This cover closes the service opening in the top of a delivery robot's base, and it is also the lowest of the robot's tray places. Origin: centre of the opening.

- Opening: 463 x 320 mm, R4 corners, in a deck 1.5 mm thick.
- It rests on eight nut heads with M4 threads, 0.5 mm below the deck's top: (±217.5, 0 and ±133) and (0, ±143).
- A foam strip, 7 mm wide, seals underneath and will be cut to follow this part's edge, 1.4 mm inside it.
- Load: 15 kg of trays, spread out.
- Drinks are spilt on it and it is wiped daily.
- One technician lifts it out by hand after undoing the screws, with nothing to pry it up.
- The robot is close to its weight limit.

With screws on all four sides a flat sheet should be enough. I choose 1.9 mm 5052 aluminium, laser-cut and powder-coated white. It weighs about 0.75 kg, where steel of that thickness would weigh 2.2 kg.

To judge the sag I treat the lid as a strip that spans only the 286 mm between its side screws. Under 150 N it would sink 2.5 mm. The real support is eight points, so the sag is still to be tested.

The outline leaves 0.6 mm to the opening all round. Resting on the nut heads, the lid's top stands 1.4 mm above the deck, so liquid on the deck tends not to run onto it.

Two notches in the rear edge, 7 mm deep and 29 mm wide, give the fingertips an edge to lift by. The eight screw holes are 4.5 mm.

The model, in CadQuery:

```python
"""Lid. The opening's centre lies at x = 2.5, y = 0; the rear is toward +x, and the underside is at z = 0."""

import cadquery as cq

CLIP_T = 1.9
CLEAR = {3: 3.4, 4: 4.5, 5: 5.5, 6: 6.6, 8: 9}  # ISO 273 medium
SIDES = (-1, 1)
LID_X, LID_W, LID_GAP, LID_R = (-229, 234), 320, 0.6, 4
LID_MIDDLE, LID_SCREW_IN, LID_SCREW_SIDE, LID_SCREW_Y = sum(LID_X) / 2, 14, 143, (-133, 0, 133)
LID_SCREWS = [(x, y) for x in (LID_X[0] + LID_SCREW_IN, LID_X[1] - LID_SCREW_IN) for y in LID_SCREW_Y] + [(LID_MIDDLE, s * LID_SCREW_SIDE) for s in SIDES]
LID_NOTCH, LID_NOTCH_Y = (7, 28), 66  # finger notches in its rear edge


def lid_line(inset):
    """Corners of the lid's outline with its finger notches, so far inside the deck's opening."""
    front, rear, side = LID_X[0] + inset, LID_X[1] - inset, LID_W / 2 - inset
    floor, half = rear - LID_NOTCH[0], LID_NOTCH[1] / 2 + inset
    right = [(rear, LID_NOTCH_Y - half), (floor, LID_NOTCH_Y - half), (floor, LID_NOTCH_Y + half), (rear, LID_NOTCH_Y + half), (rear, side), (front, side)]
    return right + [(x, -y) for x, y in right[::-1]]


lid = (
    cq.Workplane("XY")
    .polyline(lid_line(LID_GAP))
    .close()
    .extrude(CLIP_T)
    .edges("|Z")
    .fillet(LID_R - LID_GAP)
    .faces(">Z")
    .workplane(origin=(0, 0, 0))
    .pushPoints(LID_SCREWS)
    .hole(CLEAR[4])
)

result = lid
```
